As a robot's lower arm leans forward, a hanging loop of nine hoses and cables winds round its shoulder. It needs a smooth guide to lie on, fixed to the arm.

Datum: the shoulder axis and the flat outer face of the arm's leg.
- The face is free between radii of 136 and 164 mm, with its outer edge rounded by 6 mm. Inside that lies a bearing.
- A gearbox, 284 mm across, stands 12 mm off the face. The next wall is 72 mm off.
- The sleeved bundle is 37 mm thick, and its middle runs 38 mm off the face.
- It touches the guide from about 25° to 180°, measured from the arm's line toward its back, and must not slip off outward.
- The lines may not bend tighter than 75 mm.
- The sleeve rubs at every cycle, in a dry hall.
- One per robot, 300 a year.

The guide is a curved band with a foot inside and a lip outside, all 3 mm thick. The bundle lies on the band at a radius of about 160 mm, more than twice what the lines need. The band is 57 mm wide and reaches just past the bundle's outer edge, where the lip, out to 169 mm, keeps it on. Inside, the band stays at least 14 mm clear of the gearbox, and the foot ends at 138 mm, short of the bearing.

PA6 is smooth and tough against a rubbing sleeve. The piece is over 300 mm across, slow to print, but every surface and hole faces one way. A plain two-part mould without slides makes it, which keeps the tool cheap enough for 300 a year. For that pull the band leans by 3° and the ends by 1.5°.

Three 8 mm holes in the foot take steel sleeves, so the M6 screws clamp on steel and not on creeping plastic.

The model, in FreeCAD:

```python
"""Harness saddle."""

import math
import FreeCAD as App
import Part
from FreeCAD import Vector

DRAFT = 1.5
SHEET = 3
SADDLE_R = (138, 160)
SADDLE_WIDE = 57
SADDLE_ENDS = (20, 190)
SADDLE_SCREWS = (30, 105, 180)
SADDLE_WALL, SADDLE_LIP, SADDLE_DRAFT = SHEET, 9, 3
LIMITER_D = 8  # steel sleeves in the plastic guides take the screws' preload

X, Z = Vector(1, 0, 0), Vector(0, 0, 1)


def polar(radius, angle):
    return Vector(radius * math.cos(math.radians(angle)), radius * math.sin(math.radians(angle)), 0)


def outline(corners):
    """A face in the XZ plane through corners (x, z) or (x, z, radius), the last one sharp."""
    points = [Vector(c[0], 0, c[1]) for c in corners]
    edges, at = [], points[-1]
    for i, corner in enumerate(corners):
        point = points[i]
        if len(corner) < 3:
            edges.append(Part.LineSegment(at, point).toShape())
            at = point
            continue
        radius = corner[2]
        back = (points[i - 1] - point).normalize()
        ahead = (points[i + 1] - point).normalize()
        half = back.getAngle(ahead) / 2
        middle = (back + ahead).normalize()
        start = point + back * (radius / math.tan(half))
        end = point + ahead * (radius / math.tan(half))
        edges.append(Part.LineSegment(at, start).toShape())
        edges.append(Part.Arc(start, point + middle * (radius / math.sin(half) - radius), end).toShape())
        at = end
    return Part.Face(Part.Wire(edges))


SADDLE_SPOTS = [polar(sum(SADDLE_R) / 2, -angle) for angle in SADDLE_SCREWS]


def saddle_side(wall):
    """Foot, band and lip: their outside, or their inside with a wall."""
    heel, lean = SADDLE_R[1] - 1 - wall, SADDLE_WIDE * math.tan(math.radians(SADDLE_DRAFT))
    return [(SADDLE_R[0], wall), (heel, wall, 4.5 - wall), (heel + lean, SADDLE_WIDE + wall, 5 + wall), (SADDLE_R[1] + SADDLE_LIP, SADDLE_WIDE + wall)]


first, last = (App.Placement(Vector(), App.Rotation(Z, -angle) * App.Rotation(X, 90)) for angle in SADDLE_ENDS)

profile = outline(saddle_side(0) + saddle_side(SADDLE_WALL)[::-1])
profile.rotate(Vector(), Z, -SADDLE_ENDS[1])
saddle = profile.revolve(Vector(), Z, SADDLE_ENDS[1] - SADDLE_ENDS[0])

for end, way in ((first, 1), (last, -1)):  # draft on the ends
    waste = Part.makeBox(60, 100, 20, Vector(SADDLE_R[0] - 10, -20, -20 if way > 0 else 0))
    lean = App.Placement(Vector(0, 0, 3 * way), App.Rotation(X, -DRAFT * way))
    saddle = saddle.cut(waste.transformed((end * lean).toMatrix()))

screws = [Part.makeCylinder(LIMITER_D / 2, SADDLE_WALL, spot) for spot in SADDLE_SPOTS]
saddle = saddle.cut(screws)

result = saddle
Part.show(result)
```
